The plate closes a gripper's housing, carries the jaw rail and encloses two racks. Datum: underside centre, x along travel, z up. The rear repeats the front, turned 180 degrees.

- Housing top, 55 x 35 mm: M3 screws rise 4.5 at (±22, ±7), 3 mm dowels rise 5.5 at (±23.5, 0).
- Pinion: on the axis, 11 across, up to z 4.5.
- Front rack: x -18 to 4.7, y -10 to -4.5, z 0.4 to 4.4; a screw head on its tail reaches y -4. The plate stops it after 1.4 mm towards -x and 4.6 towards +x.
- Its bracket: y -12 to -10, entering from below; x -18 to -8 beside the rack, x -27.3 to -11.3 above z 5.9.
- Acetal pad behind the rack: 8 x 1.95 x 4.6, centred at x 3, y -11.1.
- Rail: 9 x 70.5, foot at z 7.5, M3 screws at x ±10 and ±30.
- Jaws, sliding above the plate: guide blocks reach down to z 9.5, the fingers' aprons to z 9.
- Loads: 90 N down, 30 N at a stop. Width up to 40 mm. 800 yearly.

Rail above and racks below must stay aligned, so both are cut into one plate of 6061-T6, 69 x 35 x 8.5 mm, milled and anodised.

The rack channels are 4.8 mm deep and open downwards, which lets the housing close them and leaves them free for greasing. Under the rail, 2.7 mm of roof remains. Each channel's end walls stand 6 mm further apart than the rack is long, so they are the jaw's stops.

A 2.6 mm slot gives each 2 mm bracket 0.3 mm a side. Below the slot, the channel is widened from x -25.7 to -2.5, so that the 16 mm bracket can be passed up from below. A round-ended pocket traps the pad.

The rail seat is 9.15 mm wide, with its rear flank exactly 4.5 mm from the middle. Pushed against that flank, the rail is centred. Dowel holes of 3.02 mm slide over the pins. Round-bottomed grooves run along front and rear; they leave 0.8 mm beside the slots, the thinnest wall.

CAD program (CadQuery, mm):

```python
"""Top plate."""

import math
import cadquery as cq

PITCH = {1.6: 0.35, 2: 0.4, 2.5: 0.45, 3: 0.5}  # ISO metric coarse
LEAD_IN = 0.3
EDGE_BREAK = 0.3
DOWEL_SLIP_D = 3.02
HOUSING_D = 35
TIE_X = 22
TIE_Y = 7
PLATE_DOWEL_X = 23.5
PLATE_L, PLATE_T, PLATE_R, PLATE_EDGE_R = 69, 8.5, 1.2, 1
GROOVE_W, GROOVE_DEPTH, GROOVE_Z = 4, 4.4, 3.8
RAIL_SEAT_DEPTH = 1
RAIL_SEAT_PLAY = 0.15  # all at the front flank: the rail is pushed against the rear one, which centres it
SLOT_W, SLOT_Y, SLOT_OUTER_X, SLOT_INNER_X, SLOT_DEPTH = 2.6, 11, 29.6, 5.2, 4.5
CHANNEL_DEPTH, CHANNEL_R, CHANNEL_PLAY = 4.8, 1.1, 0.3
CHANNEL_HEAD_Y, CHANNEL_SLOT_X, CHANNEL_STEP_X = 3.2, 25.7, 2.5
PINION_ROOM_D = 12
TIE_THREAD_DEPTH = 5.3
RAIL_W = 9
RAIL_PITCH = 20
RAIL_HOLES = 4
BLOCK_W = 20
JAW_OPENS, JAW_CLOSES = 1.4, 4.6  # travel of each jaw from where the brief places its rack; closed, the guide blocks stand 0.4 apart
MODULE = 0.5
TEETH = 20
RACK_TAIL = 18
RACK_LAST_GAP = 3
STRIP_L = 8
STRIP_T = 1.95
STRIP_X = 3
STRIP_PLAY = 0.05
STRIP_GAP = 0.1
PITCH_R = MODULE * TEETH / 2
TOOTH_PITCH = math.pi * MODULE
RACK_NOSE = RACK_LAST_GAP * TOOTH_PITCH
RAIL_SEAT_Y = -RAIL_SEAT_PLAY / 2
STRIP_Y = BLOCK_W / 2 + STRIP_GAP + STRIP_T / 2


def four(x, y):
    return [(x, y), (-x, y), (-x, -y), (x, -y)]


def opposed(*points):
    return [*points, *((-x, -y) for x, y in points)]


TIE_HOLES = four(TIE_X, TIE_Y)
PLATE_DOWELS = opposed((PLATE_DOWEL_X, 0))
RAIL_SCREWS = [((k - (RAIL_HOLES - 1) / 2) * RAIL_PITCH, 0) for k in range(RAIL_HOLES)]


def drilled(part, points, d, depth, lead=LEAD_IN):
    """A hole with a lead-in, at each point of the part's workplane."""
    return part.pushPoints(points).cskHole(d, d + 2 * lead, 90, depth)


def tapped(part, points, d, depth):
    """A blind thread over its deeper core hole."""
    part = drilled(part, points, d, depth, PITCH[d] / 2)
    return part.pushPoints(points).hole(d - PITCH[d], depth + 2 * PITCH[d])


def rounded_prism(corners, height):
    """A prism through (x, y, corner radius)."""
    prism = cq.Workplane("XY").polyline([(x, y) for x, y, _ in corners]).close().extrude(height)
    for x, y, r in corners:
        if r:
            prism = prism.edges(cq.selectors.NearestToPointSelector((x, y, height / 2))).fillet(r)
    return prism


def rack_channel():
    """The front rack's channel. Its two end walls are the jaws' stops."""
    open_stop, closed_stop = -RACK_TAIL - JAW_OPENS, RACK_NOSE + JAW_CLOSES
    teeth_y, back_y = MODULE + CHANNEL_PLAY - PITCH_R, -BLOCK_W / 2 - CHANNEL_PLAY
    slot_in, slot_out, r = SLOT_W / 2 - SLOT_Y, -SLOT_W / 2 - SLOT_Y, CHANNEL_R
    return rounded_prism([
        (-CHANNEL_SLOT_X, slot_out, r), (-CHANNEL_STEP_X, slot_out, r), (-CHANNEL_STEP_X, back_y, LEAD_IN), (closed_stop, back_y, r),
        (closed_stop, teeth_y, r), (0, teeth_y, 0), (0, -CHANNEL_HEAD_Y, 0), (open_stop, -CHANNEL_HEAD_Y, r),
        (open_stop, slot_in, LEAD_IN), (-CHANNEL_SLOT_X, slot_in, r)], CHANNEL_DEPTH)


def gear_room():
    channel = rack_channel()
    return (
        cq.Workplane("XY")
        .circle(PINION_ROOM_D / 2)
        .extrude(CHANNEL_DEPTH)
        .union(channel)
        .union(channel.rotate((0, 0, 0), (0, 0, 1), 180))
    )


def bracket_slots():
    return (
        cq.Workplane("XY", origin=(0, 0, PLATE_T))
        .pushPoints(opposed(((SLOT_OUTER_X + SLOT_INNER_X) / 2, SLOT_Y)))
        .rect(SLOT_OUTER_X - SLOT_INNER_X, SLOT_W)
        .extrude(-SLOT_DEPTH)
        .edges("|Z")
        .fillet(CHANNEL_R)
    )


plate = (
    cq.Workplane("XY")
    .rect(PLATE_L, HOUSING_D)
    .extrude(PLATE_T)
    .edges("|Z")
    .fillet(PLATE_R)
    .faces(">Z")
    .edges()
    .fillet(PLATE_EDGE_R)
    .faces("<Z")
    .edges()
    .chamfer(EDGE_BREAK)
)

# Round-bottomed grooves along front and rear, and the rail's seat
grooves = (
    cq.Workplane("YZ")
    .pushPoints([(-HOUSING_D / 2, GROOVE_Z), (HOUSING_D / 2, GROOVE_Z)])
    .slot2D(2 * GROOVE_DEPTH, GROOVE_W)
    .extrude(PLATE_L, both=True)
)
rail_seat = (
    cq.Workplane("YZ")
    .center(RAIL_SEAT_Y, PLATE_T)
    .rect(RAIL_W + RAIL_SEAT_PLAY, 2 * RAIL_SEAT_DEPTH)
    .extrude(PLATE_L, both=True)
)
plate = plate.cut(grooves).cut(rail_seat).cut(bracket_slots())

# Rack channels, pinion room and the wear strips' pockets
strip_pockets = (
    cq.Workplane("XY")
    .pushPoints(opposed((STRIP_X, STRIP_PLAY / 2 - STRIP_Y)))
    .slot2D(STRIP_L + STRIP_PLAY, STRIP_T + STRIP_PLAY)
    .extrude(CHANNEL_DEPTH)
)
plate = plate.cut(gear_room()).cut(strip_pockets)

# Threads and pin seats
seat_plane = cq.Workplane("XY", origin=(0, 0, PLATE_T - RAIL_SEAT_DEPTH))
underside = cq.Workplane(cq.Plane(origin=(0, 0, 0), xDir=(1, 0, 0), normal=(0, 0, -1)))
plate = drilled(plate.copyWorkplane(seat_plane), RAIL_SCREWS, 3, PLATE_T, PITCH[3] / 2)
plate = tapped(plate.copyWorkplane(underside), TIE_HOLES, 3, TIE_THREAD_DEPTH)
plate = drilled(plate, PLATE_DOWELS, DOWEL_SLIP_D, PLATE_T)

result = plate
```
